Customers screw their own suction cups into this hollow sliding rod. Their studs are parallel G1/8, 8 mm long, with an O-ring 8 x 1.2 on an 8.2 mm neck 1.85 mm wide. The rod must be held by a spanner meanwhile. All positions count from the face that the cup seats on.

The rod runs greased in a brass sleeve with a 12 mm bore. The mouth stands at 23.5 mm at rest, and the 21 mm stroke ends on it. The sleeve is 36 mm long, and its last 2.5 mm is a hexagon hole, 9 mm across flats, that must stop rotation. A spring, 10 ± 0.25 mm inside, seats at 27.5 mm. At 59.5 mm the rod ends in a socket for an M7 x 0.75 stud, 10 mm long, O-ring 5.5 x 1 on a 5.7 mm neck 1.85 mm wide.

Air needs a 4 mm way. A 150 N knock at the datum puts 118 N on the stem at 58.25 mm. Yearly need: 4,000.

The G1/8 thread inside a 12 mm rod sets the limits. At 11.92 mm outside, which gives the running play, 1.1 mm of wall is left over the thread. That suits parallel studs; a taper stud would wedge it open. The grease groove is therefore only 0.25 mm deep and leaves 0.85 mm.

The cup end is a flange 16 mm across and 2.5 mm thick. It stops the stroke, surrounds the O-ring's counterbore and has two flats, 14 mm apart, for the spanner.

The 9.7 mm stem clears the coil at its smallest. Six flats, 8.9 mm across, run for 24.5 mm: wall, stroke and 1 mm over. At the step the knock gives 118 × 30.75/87 = 42 MPa.

It is turned from round bar in free-cutting steel, drilled and tapped from each end, milled for the flats and the groove, then nickel plated as the running surface.

The model, in build123d:

```python
"""Small rod. Sockets G1/8 (ISO 228, for parallel studs only) for a cup's connector and M7 x 0.75 for the cap.

Origin: the outer face of the flange; the groove lies on +y."""

from collections import namedtuple
from math import radians, tan
from build123d import *

Thread = namedtuple("Thread", "name d pitch core_d angle")
g18 = Thread("G1/8", 9.73, 0.907, 8.8, 55)
m7 = Thread("M7 x 0.75", 7, 0.75, 6.3, 60)
g18_depth = 8
tap_overrun, drill_overrun = 2.5, 2  # the tap's lead goes past the full thread, and the drill past the tap
Stud = namedtuple("Stud", "thread length neck_d neck_width gland_d ring_bore ring_cord")
small_cap_stud = Stud(m7, length=10, neck_d=5.7, neck_width=1.85, gland_d=7.3, ring_bore=5.5, ring_cord=1)
rod_stud = Stud(g18, length=g18_depth, neck_d=8.2, neck_width=1.85, gland_d=10, ring_bore=8, ring_cord=1.2)  # length to ISO 1179
gland_overrun = 0.15  # a gland is so much deeper than the relief is wide
gland_lead = 30  # degrees: a gland's mouth leads the ring in
edge = 0.3  # edge break and lead-in
fine_edge = 0.2  # the same beside narrow seats
drill_point = 118
running_play = 0.08  # comes off the rod, before plating
guide_play = 0.1
end_wall = 2.5  # of the sleeve: it guides the stem and seats the spring
rod_entry = 4  # length of rod inside the sleeve at rest
flat_overrun = 1  # the stem's flats are so much longer than the stroke needs
root_round = 0.5  # between a rod and its head; the sleeve's mouth is chamfered as much
groove_round = 1.25  # the groove along a rod carries grease, and vents the spring's room
groove_start = 1.5  # from the rod's head to the centre of the groove's round end
small_sleeve_length = 36
small_rod_d, small_stroke = 12, 21
small_groove_depth = 0.25  # it leaves 0.85 of wall over the cup's thread
small_stem_d, small_stem_flats, small_air_d = 9.7, 9, 4
small_stem_angle = 50  # from x to a flat of the stem
flange_d, flange_height, flange_flats = 16, 2.5, 14
flange_flat_angle = 60  # from x to a flat of the flange
small_rod_step = flange_height + small_stroke + rod_entry
small_rod_length = flange_height + small_stroke + small_sleeve_length
small_stem_flat_length = end_wall + small_stroke + flat_overrun


def half_section(points):
    """The face inside (radius, z) points, in the XZ plane."""
    with BuildSketch(Plane.XZ) as section:
        Polygon(*points, align=None)
    return section.sketch


def flat_cuts(flats, angle=0):
    """What two spanner flats take off a round."""
    with BuildSketch() as section:
        with PolarLocations(flats, 2, start_angle=angle):
            Rectangle(flats, flats)
    return section.sketch


def stem_cuts(flats, angle, z):
    """What six guide flats take off a stem, one of them at this angle from x."""
    with BuildSketch(Plane.XY.offset(z)) as section:
        Circle(flats)
        RegularPolygon((flats - guide_play) / 2, 6, major_radius=False, rotation=angle - 90, mode=Mode.SUBTRACT)
    return section.sketch


def gland(joint, z=0, way=1):
    """Outline of the counterbore round a stud's O-ring, from its mouth at z to the female thread."""
    r, depth = joint.gland_d / 2, joint.neck_width + gland_overrun
    outline = [(r + fine_edge, 0), (r, fine_edge / tan(radians(gland_lead))), (r, depth), (joint.thread.d / 2, depth)]
    return [(radius, z + way * h) for radius, h in outline]


def tapped_end(size, depth, air, z=0, way=1):
    """Outline from the end of a thread that is tapped to depth from z, through its tap drill, to the air's bore."""
    core, drilled = size.core_d / 2, depth + drill_overrun
    outline = [(size.d / 2, depth), (core, depth), (core, drilled), (air / 2, drilled + (core - air / 2) / tan(radians(drill_point / 2)))]
    return [(radius, z + way * h) for radius, h in outline]


def socket(joint, air, z=0, way=1):
    """Outline of the blind hole for a stud, from its mouth at z to the air's bore."""
    return [*gland(joint, z, way), *tapped_end(joint.thread, joint.length + tap_overrun, air, z, way)]


def shank(d, stem, head, step, end):
    """Outline of a rod and its stem, from its head to the end on which the cap seats."""
    r = (d - running_play) / 2
    return [(r, head), (r, step - fine_edge), (r - fine_edge, step), (stem / 2, step), (stem / 2, end - edge), (stem / 2 - edge, end)]


def root_edge(rod, d, head):
    """The circle in which a rod of diameter d meets its head."""
    return rod.edges().filter_by(GeomType.CIRCLE).sort_by_distance((d / 2, 0, head))[0]


def grease_groove(d, depth, head, step):
    """Along a rod of diameter d, from its head through its step; on +y."""
    start = head + groove_start
    with BuildPart() as groove:
        with BuildSketch(Plane.XZ):
            with BuildLine():
                Polyline((groove_round, start), (groove_round, step + edge), (0, step + edge), (0, start - groove_round))
                RadiusArc((0, start - groove_round), (groove_round, start), -groove_round)
            make_face()
        revolve(axis=Axis.Z)
    return Pos(0, (d - running_play) / 2 - depth + groove_round, 0) * groove.part


flange = flange_d / 2
with BuildPart() as part:
    revolve(half_section([
        *socket(rod_stud, small_air_d)[::-1],
        (flange - edge, 0), (flange, edge), (flange, flange_height - fine_edge), (flange - fine_edge, flange_height),
        *shank(small_rod_d, small_stem_d, flange_height, small_rod_step, small_rod_length),
        *socket(small_cap_stud, small_air_d, small_rod_length, -1)]), Axis.Z)
    fillet(root_edge(part, small_rod_d, flange_height), root_round)
    extrude(flat_cuts(flange_flats, flange_flat_angle), flange_height, mode=Mode.SUBTRACT)
    extrude(stem_cuts(small_stem_flats, small_stem_angle, small_rod_length), -small_stem_flat_length, mode=Mode.SUBTRACT)
    add(grease_groove(small_rod_d, small_groove_depth, flange_height, small_rod_step), mode=Mode.SUBTRACT)

result = part.part
```
